People must be able to see light and movement in a test chamber from the side, but not reach in. The window opening is 650 mm wide and 627 mm high, framed by aluminium profiles with slots 8.2 mm wide and 12.2 mm deep all round. A rubber glazing channel for 5 mm sheet lines each slot, 2.2 mm thick under the sheet's edge; the four channels are straight lengths that must not overlap in the corners. The window guards against a moving crank and may be knocked by trolleys. The hall's temperature varies by up to 30 °C. Annual need: 24.

A guard that may be knocked must not shatter, so I choose 5 mm polycarbonate, milled to outline from flat sheet.

The slots are 12.2 mm deep and the rubber takes 2.2, which leaves 10 mm of lap on every side. The pane is therefore 670 × 647 mm. Over 30 °C its longer side grows by 670 × 65 × 10⁻⁶ × 30 = 1.3 mm, or 0.65 mm at each end, which the rubber can take up.

Each corner is notched by 12 × 12 mm. The lapped edges then stop 2 mm short of the opening's corners, and so do the rubber channels on them, which can't collide. The notch has a 4 mm inner radius: a sharp corner would invite a crack, and an 8 mm cutter can make this one. The pane needs no holes.

CAD program (FreeCAD, mm):

```python
"""Side pane."""

import FreeCAD as App
import Part
from FreeCAD import Vector

PANE_T = 5
PROFILE = 40
DEPTH = 880
LEDGE = 150
OPENING_H = 667
UPPER_SIDE_L = DEPTH - LEDGE - 2 * PROFILE
PANE_H = OPENING_H - PROFILE
PANE_LAP = 10
PANE_NOTCH = 2

length = UPPER_SIDE_L + 2 * PANE_LAP
height = PANE_H + 2 * PANE_LAP
pane = Part.makeBox(length, height, PANE_T, Vector(-length / 2, -height / 2, 0))

# notches, so that the rubber channels don't meet in the corners
half = PANE_LAP + PANE_NOTCH
notch = Part.makeBox(2 * half, 2 * half, PANE_T, Vector(-half, -half, 0))
notch = notch.makeFillet(4, [e for e in notch.Edges if e.BoundBox.ZLength > PANE_T / 2])
notches = [
    notch.translated(Vector(x, y, 0))
    for x in (-length / 2, length / 2)
    for y in (-height / 2, height / 2)
]
pane = pane.cut(notches)

result = pane
Part.show(result)
```
